- Threaded filling mouth for the 10 litre tank of a spraying drone; liquid is poured in from canisters.
- The tank is rotomoulded HDPE with a 3 mm wall. Its flat top has a hole 88 mm across. The joint must be permanent and tight, without a gasket.
- Datum: the tank's top face. The cap has a 96 mm thread of 3 mm pitch, which reaches down to 6.6 mm above the datum.
- In the cap lies a flat rubber ring, 82 mm inside, 94.6 mm outside and 2 mm thick. It should meet the neck 22 mm above the datum.
- Clear opening: at least 75 mm.
- Hand-tightened, opened many times a day. Pesticides and fertiliser.
- 1,000 a year.

The tank decides the material: polyethylene welds only to polyethylene. Spin welding then gives a tight joint with no seal, and it wants a round part with a flat flange.

At 1,000 a year a threaded mould is hard to pay back, so the neck is turned from thick polyethylene pipe. A pilot 87.8 mm across enters the tank's hole by 2 mm and centres the neck while it spins. The flange, 106 mm across and 2 mm thick, is the welding face.

The bore is 84 mm, comfortably over the 75 mm asked. About 4 mm of wall remains under the thread, so the mouth stays round in use. The thread runs from 5.5 to 17 mm, and the cap engages it for about three and a half turns.

Above the thread the neck steps in to 92 mm to lead the cap on. A 2.8 mm flare inside narrows the top to a rim 1.2 mm wide, so a hand-tight cap presses hard enough on the rubber to seal.

The model, in FreeCAD:

```python
"""Filler neck."""

import FreeCAD as App
import Part
from FreeCAD import Vector

SNOUT_TOP = 232
FILLER_D = 96
FILLER_TOP = 254
FILLER_MOUTH = 84
FILLER_HOLE = 88
FILLER_NECK = (FILLER_D, FILLER_MOUTH, FILLER_HOLE, FILLER_TOP - SNOUT_TOP, 2.8)  # thread, mouth, hole, height, flare of the mouth
NECK_NOSE = 5


def turned(profile):
    """Revolves (radius, height) points about the Z axis."""
    points = [Vector(radius, 0, height) for radius, height in profile]
    section = Part.Face(Part.makePolygon(points + points[:1]))
    return section.revolve(Vector(0, 0, 0), Vector(0, 0, 1), 360)


def neck_outside(d, hole_d, height):
    """From the sealing rim down to the pilot that sits in the tank's wall."""
    r, pilot = d / 2, hole_d / 2 - 0.1
    return [(r - 2, height), (r - 2, height - NECK_NOSE + 1), (r, height - NECK_NOSE), (r, 2), (r + 5, 2), (r + 5, 0), (pilot, 0), (pilot, -2)]


def tank_neck(d, mouth, hole_d, height, flare):
    """A threaded neck that is spin-welded to the tank."""
    outside = neck_outside(d, hole_d, height)
    return turned(outside + [(mouth / 2, outside[-1][1]), (mouth / 2, height - flare), (mouth / 2 + flare, height)])


result = tank_neck(*FILLER_NECK)
Part.show(result)
```
